Background: the fixed iron of a two-phase stepper motor is a 43 mm stack of 86 sheets: 85 of this one, 2.55 million a year, and an end sheet. Each step must be 1.8°, and the field alternates at up to 500 Hz.

Requirements, from the shaft axis:
- Rotor of 25.88 mm with 50 teeth, 0.6 mm wide; air gap 0.06 mm.
- Outside within 42 mm square, and within a 50.3 mm circle at the corners, where the end caps reach over.
- Four M3 tie screws on a 31 mm square.
- Eight coils of 36 turns, wire 0.49 mm over the enamel, on 0.7 mm of insulation. The winding needle is 1.2 mm across and comes in from the bore.
- Sheets must hold together while the stack is painted and its bore finished.

At 500 Hz solid iron would heat, so the stack is built of 0.5 mm electrical steel, M400-50A, from a progressive die.

Eight poles stand 45° apart, which is 6.25 tooth pitches of 7.2°. Each pole is therefore a quarter pitch out of line with the next, and that makes the 1.8° step. Six teeth of 0.6 mm fit on a pole. The neck is 4.4 mm, wider than their 3.6 mm together, so the teeth saturate before it does.

The slots open to the bore by 1.4 mm for the needle. Behind them the yoke is an octagon, 2.05 mm thick at the flats. The 3.4 mm screw holes sit in the corners, where there is more iron.

Eight half-sheared pegs, 1.52 mm across and 0.25 mm high, press into 1.5 mm pits in the next sheet. The end sheet has 1.5 mm holes right through and no pegs, so that the end cap seats flat on it. The bore is honed to 26 H6 in the finished stack, since punched edges can't hold a 0.06 mm gap.

CAD program (build123d, mm):

```python
"""Stator lamination."""

import math
from build123d import *

FRAME = 42
HOLE_SQUARE = 31
SHEET = 0.5
STACK_CORNER_D = 50
CORNER_BLEND = 1.5
BORE_D = 26  # H6, honed in the finished stack
POLES = 8
POLE_PITCH = 360 / POLES
POLE_TEETH = 6
NECK_W = 4.4  # wider than the six teeth together, so that they saturate before it
YOKE_R = 18.95  # to the flats of the octagon behind the coils
SHOE_R = 14.25  # to the back of the pole shoes, along the middle of a slot
SLOT_MOUTH = 1.4  # the winding needle, 1.2 across, passes here
SLOT_CHAMFER = 0.2
DIMPLE_D = 1.5  # half-sheared pegs lock each sheet to the next
DIMPLE_H, DIMPLE_PRESS = SHEET / 2, 0.02
STATOR_DIMPLE_R = 22
STATOR_DIMPLE_ANGLE = 14  # to each side of a screw hole
TEETH = 50
TOOTH_PITCH = 360 / TEETH
TOOTH_W = 0.6  # 0.37 of the pitch
TOOTH_H = 0.6
GULLET_W = 0.7  # at its root
SCREW_HOLE_D = 3.4  # in the rear cap and the stack
ON_BASE = (Align.CENTER, Align.CENTER, Align.MIN)


def polar(radius, degrees):
    return radius * math.cos(math.radians(degrees)), radius * math.sin(math.radians(degrees))


HOLE_CENTRES = [(sx * HOLE_SQUARE / 2, sy * HOLE_SQUARE / 2) for sx, sy in ((1, 1), (-1, 1), (-1, -1), (1, -1))]
STATOR_DIMPLE_CENTRES = [polar(STATOR_DIMPLE_R, corner + side * STATOR_DIMPLE_ANGLE) for corner in range(45, 360, 90) for side in (-1, 1)]


def frame_outline(corner_d):
    """The square frame, its corners taken off by a circle."""
    with BuildSketch() as outline:
        Rectangle(FRAME, FRAME)
        Circle(corner_d / 2, mode=Mode.INTERSECT)
        fillet(outline.vertices(), CORNER_BLEND)
    return outline.sketch


def slot_outline(inset, blunt_at=None):
    """A winding slot about the x axis, between two necks, two shoes and a corner of the yoke."""
    c, s = polar(1, POLE_PITCH / 2)
    neck, yoke, shoe = NECK_W / 2 + inset, YOKE_R - inset, SHOE_R + inset
    side = [(shoe, (shoe * s - neck) / c), (yoke * c + neck * s, yoke * s - neck * c)]
    tip = [(blunt_at, way * (yoke - blunt_at * c) / s) for way in (-1, 1)] if blunt_at else [(yoke / c, 0)]
    with BuildSketch() as slot:
        Polygon(*[(x, -y) for x, y in side], *tip, *side[::-1], align=None)
    return slot.sketch


def gullet(diameter, way):
    """The gap between two teeth on the x axis, cut outward (1) or inward (-1) from the air gap."""
    tip, root = diameter / 2, diameter / 2 + way * TOOTH_H
    half = polar(tip, TOOTH_PITCH / 2)[1] - TOOTH_W / 2
    over, wide = tip - way * TOOTH_H / 2, half + (half - GULLET_W / 2) / 2
    with BuildSketch() as gap:
        Polygon(*[(over, -wide), (root, -GULLET_W / 2), (root, GULLET_W / 2), (over, wide)][::way], align=None)
    return gap.sketch


def winding_slot():
    """A slot about the x axis, open to the bore."""
    slot = slot_outline(0)
    with BuildSketch() as opened:
        add(slot)
        chamfer(opened.vertices(), SLOT_CHAMFER)
        with Locations((BORE_D / 2, 0)):
            Rectangle(2 * (SHOE_R - BORE_D / 2), SLOT_MOUTH)
    return opened.sketch


def toothed_bore(diameter):
    gap = gullet(BORE_D, 1)
    with BuildSketch() as bore:
        Circle(diameter / 2)
        with Locations([Rot(Z=POLE_PITCH * pole + TOOTH_PITCH * (k + 1 - POLE_TEETH / 2)) for pole in range(POLES) for k in range(POLE_TEETH - 1)]):
            add(gap)
    return bore.sketch


def stator_profile():
    outline, bore, slot = frame_outline(STACK_CORNER_D), toothed_bore(BORE_D), winding_slot()
    with BuildSketch() as profile:
        add(outline)
        add(bore, mode=Mode.SUBTRACT)
        with PolarLocations(0, POLES, POLE_PITCH / 2):
            add(slot, mode=Mode.SUBTRACT)
        with Locations(HOLE_CENTRES):
            Circle(SCREW_HOLE_D / 2, mode=Mode.SUBTRACT)
    return profile.sketch


profile = stator_profile()
dimples = STATOR_DIMPLE_CENTRES
last = False  # True gives the end sheet

with BuildPart() as sheet:
    extrude(profile, amount=SHEET, dir=(0, 0, 1))
    with Locations(dimples):
        Cylinder(DIMPLE_D / 2, SHEET if last else DIMPLE_H, align=ON_BASE, mode=Mode.SUBTRACT)
        if not last:
            with Locations((0, 0, SHEET)):
                Cylinder((DIMPLE_D + DIMPLE_PRESS) / 2, DIMPLE_H, align=ON_BASE)

result = sheet.part
```
